A tension spring eases the weight of a glue head on its upright slide, and its lower hook needs an anchor that travels with the slide. The slide offers an M5 thread through 18 mm of aluminium; the spring's line lies 26 mm out from that face and pulls at right angles to the thread's axis with 3 to 19 N. The hook is of 1 mm wire and must not wander. Space is tight near the face: a wall stands 4 mm from the axis for the first 12 mm, and a 17 mm roller has its axis 6.5 mm across and 12 mm along from it. The anchor may stand out 40 mm. It is fitted from its free end, in a warm workshop atmosphere, 200 times a year.

A round pin with its own thread fits the space and can be turned from bar. Stainless 303 cuts well and needs no coating that a moving hook would wear through.

The wall allows a radius below 4 mm, so the body is 7 mm thick and clears it by 0.5 mm; the roller stays 1.6 mm away. At 26 mm a groove 3 mm wide and 1 mm deep keeps the hook in line, and the pin ends 4 mm beyond the groove's middle.

The M5 stud is 7 mm long, with a 3.8 mm relief so that the shoulder seats fully. That neck is the weakest place. Even without help from the shoulder, 19 N x 27.5 mm / 5.4 mm³ gives 97 MPa, well below yield.

A 1.5 mm slot in the free end takes a screwdriver.

The part in CadQuery (millimetres):

```python
"""Spring post."""

import cadquery as cq

ROD_Z = 45
ROLLER_HUB_L = 10
CARRIAGE_SEAT = ROD_Z + ROLLER_HUB_L / 2
SPRING_OUT = 24
SPRING_POST_D, SPRING_POST_STUD, SPRING_GROOVE, DRIVER_SLOT = 7, 7, (5, 3), (1.5, 1.2)
RELIEF_W = 1.5  # at the end of a turned thread


def turned(*profile):
    """Revolves a profile of (diameter, z) about the z axis."""
    return (
        cq.Workplane("XZ")
        .polyline([(d / 2, z) for d, z in profile])
        .close()
        .revolve(360, (0, 0), (0, 1))
    )


length, (groove, wide), d = CARRIAGE_SEAT - SPRING_OUT, SPRING_GROOVE, SPRING_POST_D
top = length + wide + 1

post = turned(
    (0, -SPRING_POST_STUD),
    (4, -SPRING_POST_STUD),
    (5, 0.5 - SPRING_POST_STUD),
    (5, -RELIEF_W),
    (3.8, -RELIEF_W),
    (3.8, 0),
    (d, 0),
    (d, length - wide / 2),
    (groove, length - wide / 2),
    (groove, length + wide / 2),
    (d, length + wide / 2),
    (d, top),
    (0, top),
)

slot_width, slot_depth = DRIVER_SLOT
slot = (
    cq.Workplane("XY", origin=(0, 0, top))
    .rect(2 * d, slot_width)
    .extrude(-slot_depth)
)

result = post.cut(slot)
```
